Please design the part that joins three motors to four corners of a 100 mm balancing cube; 300 a year, indoors. Datum: cube centre, x right, y back, z up.

- 28 mm motors face +x, -y and +z, seated 23 mm out: spigot 10 x 1 mm, four M2 threads 3.2 mm deep on a 19 mm circle, in line with the cube's axes. Their three 1.4 mm leads leave 1.6 mm above the seat, diagonally away from (+,-,+); hold them.
- Behind each motor, a sensor board's outer side lies 17.8 mm out, on two M2 screws 11.5 mm either side of the axis, square to the leads.
- Carry corner (+,-,+), on which it stands, and the three nearest. Face plates lie 46.7 to 49.7 mm out, end 45.2 mm from their centre lines at the corners, and take M2.5 screws at 39.5/39.5 mm.
- Plugs reach x = -20.8, the battery y = 23.9; the diagonals are free.

Each motor reacts 0.31 N m. In a 100 mm flat drop of the 514 g cube, the 64 g wheels may shift under 1.3 mm.

Three square axes and four corners in one part call for a single piece, with no joints to slip. Sintered PA12 suits it: the undercuts face many ways, and powder needs no supports.

The middle is a cup with 4 mm walls and bevelled edges. It opens away from the standing corner, so that a driver reaches the motor and board screws from inside. Counterbores leave 3 mm under each motor screw's head, so an M2 x 6 takes 3 mm of the motor's 3.2 mm thread. The spigot holes are 10.3 mm. Bosses bring the sensor boards to 17.8 mm and take melted-in inserts.

Three-sided legs, 2.7 mm from axis to flat, follow the diagonals. Three swell by 2 mm at the cup. The standing leg swells by 5 mm and tapers almost to its corner, to keep the cup from turning in a fall. Each leg ends in a corner with three plate seats and insert holes.

Beside each motor a lipped tongue, 4.8 mm wide, holds a cable tie round the leads.

The model, in FreeCAD:

```python
"""Motor cup. Its origin is the cube's centre. It opens away from the standing corner, carries a motor on each of three flats, and ends in four of the cube's corners."""

import math

import FreeCAD as App
import Part
from FreeCAD import Vector

EDGE = 100
HALF = EDGE / 2
LOBE_L, LOBE_W, LOBE_END_R, LOBE_ROOT_R = 14.5, 4.5, 2.5, 3.5
CORNER_EDGE_R, CORNER_BALL_R = 2, 20.5
PLATE_T, PLATE_FACE = 3, 49.7
PLATE_SEAT = PLATE_FACE - PLATE_T
CORNER_SCREW = 39.5
INSERT_WALL = 0.5
INSERT_HOLE_L = 4.8
WHEEL_T = 7.5
WHEEL_FACE = 44.5
WHEEL_RECESS = 4.5
MOTOR_H = 18.5
MOTOR_BASE_T = 3.2
MOTOR_SEAT = WHEEL_FACE - WHEEL_T + WHEEL_RECESS - MOTOR_H
MOTOR_TUBE_D = 10
SPIGOT_PLAY = 0.3
MOTOR_HOLES = [(9.5, 0), (0, 9.5), (-9.5, 0), (0, -9.5)]
LEAD_TURN, LEAD_H = 45, MOTOR_BASE_T / 2  # where its three leads leave the base
HUB_WALL, HUB_FLAT, ROOM_FLAT, HUB_TRIM, HUB_RIM = 4, 17, 12, 20, -1.2
MOTOR_GRIP, M2_CLEAR_D, M2_HEAD_ROOM_D = 3, 2.4, 4.6  # the wall under a motor screw's head, its hole and its counterbore
LEG_FLAT, LEG_EDGE_R = 2.7, 1.2  # a three-sided section: axis to flat, and its edges
LEG_FROM, LEG_TO = 26, 67.5  # along the diagonal, from the cube's centre
ROOT, STAND_ROOT = (2, 42), (5, 64)  # by how much a leg swells at the cup, and where that ends: the standing leg keeps the cup from turning in a fall
TONGUE_W, TONGUE_L, TIE_AT, TIE_W, TIE_T, TIE_PLAY = 4.8, 7, 17, 2.5, 1, 0.5  # each motor's leads are tied to a tongue
STAND = (1, -1, 1)  # the corner that it balances on
LEGS = [STAND, (1, 1, 1), (1, -1, -1), (-1, -1, 1)]
ENCODER_TOP = 17.8
ENCODER_SCREW = 11.5
ENCODER_TURN = 45
ENCODER_HOLES = [(ENCODER_SCREW, 0), (-ENCODER_SCREW, 0)]
PHASE_D = 1.4
X, Y, Z = Vector(1, 0, 0), Vector(0, 1, 0), Vector(0, 0, 1)


def frame(x_dir, z_dir, origin=Vector(0, 0, 0)):
    return App.Placement(origin, App.Rotation(x_dir, z_dir.cross(x_dir), z_dir, "ZXY"))


def placed(shape, placement):
    return shape.transformed(placement.toMatrix())


def rounded_polygon(corners):
    """A closed wire through corners (x, y, radius)."""
    bends = []
    for i, (x, y, r) in enumerate(corners):
        p = Vector(x, y, 0)
        before = Vector(corners[i - 1][0], corners[i - 1][1], 0) - p
        after = Vector(corners[(i + 1) % len(corners)][0], corners[(i + 1) % len(corners)][1], 0) - p
        before.normalize()
        after.normalize()
        half_angle = before.getAngle(after) / 2
        inward = before + after
        inward.normalize()
        reach = r / math.tan(half_angle)
        bends.append((p + before * reach, p + inward * (r / math.sin(half_angle) - r), p + after * reach))
    edges = []
    for i, (start, middle, end) in enumerate(bends):
        if corners[i][2] > 0:
            edges.append(Part.Arc(start, middle, end).toShape())
        edges.append(Part.LineSegment(end, bends[(i + 1) % len(bends)][0]).toShape())
    return Part.Wire(edges)


def make_corner():
    """The cube's vertex is the origin. Each of the three plates lies in a seat between two lobes."""
    seat, screw = HALF - PLATE_SEAT, HALF - CORNER_SCREW
    recess = Part.Face(rounded_polygon([
        (-LOBE_W, -LOBE_W, LOBE_ROOT_R),
        (-LOBE_L, -LOBE_W, LOBE_END_R),
        (-LOBE_L, 1, 0),
        (-HALF, 1, 0),
        (-HALF, -HALF, 0),
        (1, -HALF, 0),
        (1, -LOBE_L, 0),
        (-LOBE_W, -LOBE_L, LOBE_END_R),
    ])).extrude(Vector(0, 0, -seat))
    hole = Part.makeCylinder(2.5 / 2 + INSERT_WALL, INSERT_HOLE_L, Vector(-screw, -screw, -seat - INSERT_HOLE_L))
    corner = Part.makeBox(LOBE_L, LOBE_L, LOBE_L, Vector(-LOBE_L, -LOBE_L, -LOBE_L))
    corner = corner.makeFillet(CORNER_EDGE_R, [e for e in corner.Edges if e.CenterOfMass.Length < LOBE_L])
    ball = Part.makeSphere(CORNER_BALL_R)
    ball.Placement = App.Placement(Vector(0, 0, 0), App.Rotation(X, -45) * App.Rotation(Y, 35))
    corner = corner.common(ball)
    for face in (frame(X, Z), frame(Y, X), frame(Z, Y)):
        corner = corner.cut(placed(recess, face)).cut(placed(hole, face))
    return corner.removeSplitter()


def corner_place(signs):
    x, y, z = signs
    return frame(Vector(x, 0, 0) if x * z == y else Vector(0, y, 0), Vector(0, 0, z), Vector(*signs) * HALF)


DIAGONAL = frame(Vector(1, 1, -2), Vector(1, 1, 1))


def leg_section(z, swell=0):
    radius = 2 * (LEG_FLAT + swell)
    angles = [math.radians(a) for a in (0, 120, 240)]
    section = rounded_polygon([(radius * math.cos(a), radius * math.sin(a), LEG_EDGE_R + swell) for a in angles])
    return section.translated(Vector(0, 0, z))


def leg_body(swell, root_to):
    """z runs outward along the cube's diagonal, from its centre."""
    root = Part.makeLoft([leg_section(LEG_FROM, swell), leg_section(root_to)], True, False)
    shank = Part.Face(leg_section(root_to)).extrude(Vector(0, 0, LEG_TO - root_to))
    return root.fuse(shank).removeSplitter()


def leg_place(signs):
    return App.Placement(Vector(0, 0, 0), corner_place(signs).Rotation) * DIAGONAL


TOP, RIGHT, FRONT = frame(X, Z), frame(-Y, X), frame(Z, -Y)
WHEEL_FACES = [TOP, RIGHT, FRONT]


def faceted_ball(half, flat):
    """A cube with its twelve edges bevelled down to square flats."""
    octagon = [(half, -flat), (half, flat), (flat, half), (-flat, half), (-half, flat), (-half, -flat), (-flat, -half), (flat, -half)]
    points = [Vector(x, y, -half) for x, y in octagon]
    prism = Part.Face(Part.makePolygon(points + points[:1])).extrude(Vector(0, 0, 2 * half))
    ball = prism.common(placed(prism, frame(Y, X))).common(placed(prism, frame(Z, Y)))
    return ball.removeSplitter()


inside = MOTOR_SEAT - HUB_WALL
shell, room, corner = faceted_ball(MOTOR_SEAT, HUB_FLAT), faceted_ball(inside, ROOM_FLAT), make_corner()
legs = [placed(leg_body(*(STAND_ROOT if signs == STAND else ROOT)), leg_place(signs)) for signs in LEGS]

tongue = Part.makeBox(TONGUE_W, TONGUE_L, HUB_WALL, Vector(-TONGUE_W / 2, -TONGUE_L / 2, -HUB_WALL))
saddle_l = TIE_W + TIE_PLAY
saddle = Part.makeBox(TONGUE_W, saddle_l, LEAD_H - PHASE_D / 2, Vector(-TONGUE_W / 2, -saddle_l / 2, 0))  # a saddle under the leads
lip_w, lip_l = TONGUE_W + 2 * TIE_T, (TONGUE_L - TIE_W) / 2 - TIE_PLAY
lip = Part.makeBox(lip_w, lip_l, HUB_WALL, Vector(-lip_w / 2, TONGUE_L / 2 - lip_l, -HUB_WALL))  # a lip keeps the tie on
tongue = tongue.fuse(saddle).fuse(lip).removeSplitter()
slot_w, slot_l, slot_h = TONGUE_W + 2 * (TIE_T + TIE_PLAY), TIE_W + 2 * TIE_PLAY, 2 * HUB_WALL + 4
slot = Part.makeBox(slot_w, slot_l, slot_h, Vector(-slot_w / 2, -slot_l / 2, -slot_h / 2))
turn = App.Rotation(Z, LEAD_TURN)
tie_place = App.Placement(turn.multVec(Vector(0, TIE_AT, 0)) + Vector(0, 0, MOTOR_SEAT), turn)

# what each wheel face gets, with z outward from the cube's centre
spigot_r, sink_r = (MOTOR_TUBE_D + SPIGOT_PLAY) / 2, MOTOR_TUBE_D / 2 + 0.4
sink_h = sink_r - spigot_r
holes = [
    Part.makeCylinder(spigot_r, HUB_WALL + 1, Vector(0, 0, MOTOR_SEAT - HUB_WALL - 1)),
    Part.makeCone(spigot_r, sink_r, sink_h, Vector(0, 0, MOTOR_SEAT - sink_h)),
]
for x, y in MOTOR_HOLES:
    holes.append(Part.makeCylinder(M2_CLEAR_D / 2, HUB_WALL + 1, Vector(x, y, MOTOR_SEAT - HUB_WALL - 1)))
    holes.append(Part.makeCylinder(M2_HEAD_ROOM_D / 2, HUB_WALL, Vector(x, y, MOTOR_SEAT - MOTOR_GRIP - HUB_WALL)))
posts = []
for x, y in ENCODER_HOLES:
    at = App.Rotation(Z, ENCODER_TURN).multVec(Vector(x, y, ENCODER_TOP))
    posts.append(Part.makeCylinder(3, inside - ENCODER_TOP + 1, at))
    holes.append(Part.makeCylinder(2 / 2 + INSERT_WALL, MOTOR_SEAT - ENCODER_TOP, at))

rim = Part.makeBox(EDGE, EDGE, EDGE, Vector(-HALF, -HALF, HUB_RIM))
cup = shell.common(placed(rim, frame(Vector(1, 1, 0), Vector(*STAND))))
cup = cup.common(Part.makeBox(EDGE, EDGE, EDGE, Vector(-HUB_TRIM, HUB_TRIM - EDGE, -HUB_TRIM)))
for leg in legs:
    cup = cup.fuse(leg)
cup = cup.cut(room)
for signs in LEGS:
    cup = cup.fuse(placed(corner, corner_place(signs)))
cup = cup.removeSplitter()
for face in WHEEL_FACES:
    for post in posts:
        cup = cup.fuse(placed(post, face))
    for hole in holes:
        cup = cup.cut(placed(hole, face))
    cup = cup.cut(placed(slot, face * tie_place))
    cup = cup.fuse(placed(tongue, face * tie_place))

result = cup.removeSplitter()
Part.show(result)
```
